A child's prosthetic forearm ends in an oval, 63 mm wide and 65 mm deep with a 2 mm wall, 5 mm short of the wearer's socket; this piece closes it and carries the arm. Measured from a point that lies 0.5 mm toward the thumb and 0.5 mm toward the palm from the oval's centre, with angles from the thumb's side over the back, the forearm offers six M3 threads in 8 mm bosses on a 26 mm radius at 4, 62, 118, 176, 240 and 300°, and at 29° a pad 27 mm out for two M1.6 side screws, 6.2 mm apart and 16 mm from the socket's face, while the socket brings three M3 screws on a 42 mm circle at 90, 210 and 330°. Close by the pad a pillar for the circuit board runs toward the back of the hand, 7.4 mm thick there, its axis 20.5 mm from the socket's face and 13.9 mm toward the thumb. Seven thin wires, which get tugged, pass 17 mm below the same point, a 10 × 2.7 mm vibration motor must be felt through the piece, bending reaches 1.7 N m, and 100 are needed a year for wear against sweat.

The oval comes from a scan and differs for every child, so I print the rim in PA12 powder. It is a 5 mm plate with its outer edge rounded to 1.5 mm. A spigot reaches 3 mm into the forearm and is notched round the bosses. The forearm narrows by over 0.5 mm on the thumb's side before the spigot ends, and powder prints vary by 0.3 mm. So the spigot is set 1.2 mm in from the wall's line at the socket's face, which leaves it 0.6 mm clear at the tightest place; set in by 0.6 mm, it would keep less than 0.1 mm there. A 3.6 mm thick tab runs under the side pad and takes inserts for the two small screws. It lies 0.4 mm clear of the pad, so that it slides in. The screws then bend it out to the pad, 11 mm from the plate, which at a modulus of 1700 MPa puts 30 MPa on its root, of the 48 that PA12 bears. Its free corner toward the back of the hand is cut off by 1.5 mm and passes the circuit board's pillar with 0.4 mm to spare; a square corner would run 0.2 mm into it.

The socket's inserts go in from the inside, against a 1 mm lip, so the screws pull them onto material. Bending of 1.7 N m over 31.5 mm between upper and lower screws is 54 N; on the lip's 3.5 mm² that is 15 MPa, well below PA12's 48.

Behind a 2.4 mm floor lies the hollow for the vibration motor. The wires pass a grommet in a panel thinned to 1.5 mm, and a notched lug behind it takes a cable tie, which keeps a tug off the plugs. The grommet's outer lip, 9 mm across, stands 1.5 mm out of the rim's face, so I ask the socket's designer for an opening at least 10 mm wide there, or the rim won't lie flat on it.

The part in CadQuery (millimetres):

```python
"""End rim. The origin lies in the socket's face, at the point that the screws are measured from; X runs into the forearm, Y toward the thumb, Z toward the back of the hand."""

from math import atan2, cos, degrees, radians, sin, sqrt
import cadquery as cq

ARM_END = (-32, 31, -32, 33, 2.1)
WALL = 2
RIM_T, RIM_EDGE, RIM_SPIGOT = 5, 1.5, 3
SPIGOT_IN, SPIGOT_WALL = 1.2, 1.6  # set in so far because the forearm narrows along the spigot
SIDE_SCREWS = cq.Location((16, 0, 0), (1, 0, 0), 29 - 90)  # the two holes on the thumb's side: Z points out of the arm
SIDE_PITCH = 6.2
SIDE_PAD, SIDE_PLAY = 27, 0.4  # the tab slides in under the pad
RIM_SCREW_R, RIM_SCREW_AT, RIM_SEAT = 26, (4, 62, 118, 176, 240, 300), 3  # M3
RIM_BOSS_D = 8
SOCKET_CIRCLE = 42  # three M3 inserts for the socket
GROMMET_Z = -17
GROMMET_HOLE = 6
GROMMET_BORE = 4
GROMMET_D = 9
GROMMET_PANEL = 1.5
TIE_X, TIE_Z = 9.5, GROMMET_Z - GROMMET_BORE / 2  # the lug that the socket's wires are tied to
RIM_FLOOR = 2.4
INSERT_L = 4


def polar(r, angle):
    return r * cos(radians(angle)), r * sin(radians(angle))


def oval(angle, fullness):
    u, v = polar(1, angle)
    return polar((abs(u) ** fullness + abs(v) ** fullness) ** (-1 / fullness), angle)


def arm_ring(inset=0):
    """48 points round the end of the arm, from the little finger's edge over the back."""
    y0, y1, z0, z1, fullness = ARM_END
    points = []
    for k in range(48):
        side, up = polar(1, 180 - 7.5 * k)
        u, v = oval(degrees(atan2(up * sqrt((y1 - y0) / (z1 - z0)), side)), fullness)
        points.append(cq.Vector(0, (y0 + y1) / 2 + ((y1 - y0) / 2 - inset) * u, (z0 + z1) / 2 + ((z1 - z0) / 2 - inset) * v))
    return points


def section(points):
    """A closed, smooth outline through a ring of points, as two splines that meet tangentially."""
    cut = len(points) // 4
    first, second = (points[1] - points[-1]) * 0.5, (points[cut + 1] - points[cut - 1]) * 0.5
    runs = ((points[:cut + 1], [first * 0.98, second * 0.98]), (points[cut:] + points[:1], [second, first]))
    return cq.Wire.assembleEdges(
        [cq.Edge.makeSpline(run, tangents=ways, parameters=list(range(len(run))), scale=False) for run, ways in runs]
    )


def outline(inset):
    return cq.Workplane("YZ").newObject([section(arm_ring(inset))]).toPending()


def side_plane(height):
    """A workplane across the side screws, at a height along them."""
    return cq.Workplane(cq.Plane(SIDE_SCREWS * cq.Location((0, 0, height))))


RIM_SCREWS = [polar(RIM_SCREW_R, angle) for angle in RIM_SCREW_AT]
SOCKET_SCREWS = [polar(SOCKET_CIRCLE / 2, angle) for angle in (90, 210, 330)]
SIDE_HOLES = [(0, side * SIDE_PITCH / 2) for side in (-1, 1)]

# the spigot, notched for the bosses and the pad
spigot = (
    outline(WALL + SPIGOT_IN)
    .extrude(RIM_T + RIM_SPIGOT)
    .faces(">X")
    .edges()
    .chamfer(0.6)
    .cut(outline(WALL + SPIGOT_IN + SPIGOT_WALL).extrude(RIM_T + RIM_SPIGOT))
    .cut(
        cq.Workplane("YZ", origin=(-1, 0, 0))
        .pushPoints([(1.07 * y, 1.07 * z) for y, z in RIM_SCREWS])
        .circle(RIM_BOSS_D / 2 + 1.2)
        .extrude(RIM_T + RIM_SPIGOT + 2)
    )
    .cut(side_plane(20).center(-7.5, -1.5).rect(25, 23).extrude(20))
)

# the plate with its rounded edge, and the tab for the two side screws
plate = outline(0).extrude(RIM_T).faces("<X").edges().fillet(RIM_EDGE)
tab = (
    side_plane(SIDE_PAD - 4)
    .polyline([(-12, -6), (2, -6), (3.5, -4.5), (3.5, 6), (-12, 6)])  # the cut corner clears the circuit board's pillar
    .close()
    .extrude(4 - SIDE_PLAY)
)
rim = (
    plate.union(spigot)
    .union(tab)
    .cut(side_plane(SIDE_PAD).pushPoints(SIDE_HOLES).circle(1.3).extrude(-5))
)

# hollow for the vibration motor, seat for the grommet, holes for screws and the socket's inserts
inside = cq.Workplane("YZ", origin=(RIM_T, 0, 0))
rim = (
    rim.cut(cq.Workplane("YZ", origin=(RIM_FLOOR, 0, 1)).circle(16).extrude(RIM_T - RIM_FLOOR))
    .copyWorkplane(inside)
    .pushPoints([(0, GROMMET_Z)])
    .cboreHole(GROMMET_HOLE, GROMMET_D + 2, RIM_T - GROMMET_PANEL)
    .copyWorkplane(cq.Workplane("ZY"))
    .pushPoints([(z, y) for y, z in RIM_SCREWS])
    .cboreHole(3.4, 6, RIM_SEAT)
    .copyWorkplane(inside)
    .pushPoints(SOCKET_SCREWS)
    .cboreHole(3.4, 4, INSERT_L)
)

# the cable tie's lug
lug = (
    cq.Workplane("XZ")
    .polyline([
        (RIM_T - 1, TIE_Z - 4), (RIM_T + 1, TIE_Z), (TIE_X + 3.5, TIE_Z), (TIE_X + 3.5, TIE_Z - 3.5), (TIE_X + 1.8, TIE_Z - 3.5), (TIE_X + 1.8, TIE_Z - 2.5),
        (TIE_X - 1.8, TIE_Z - 2.5), (TIE_X - 1.8, TIE_Z - 5), (RIM_T - 1, TIE_Z - 8),
    ])
    .close()
    .extrude(2, both=True)
)

result = rim.union(lug)
```
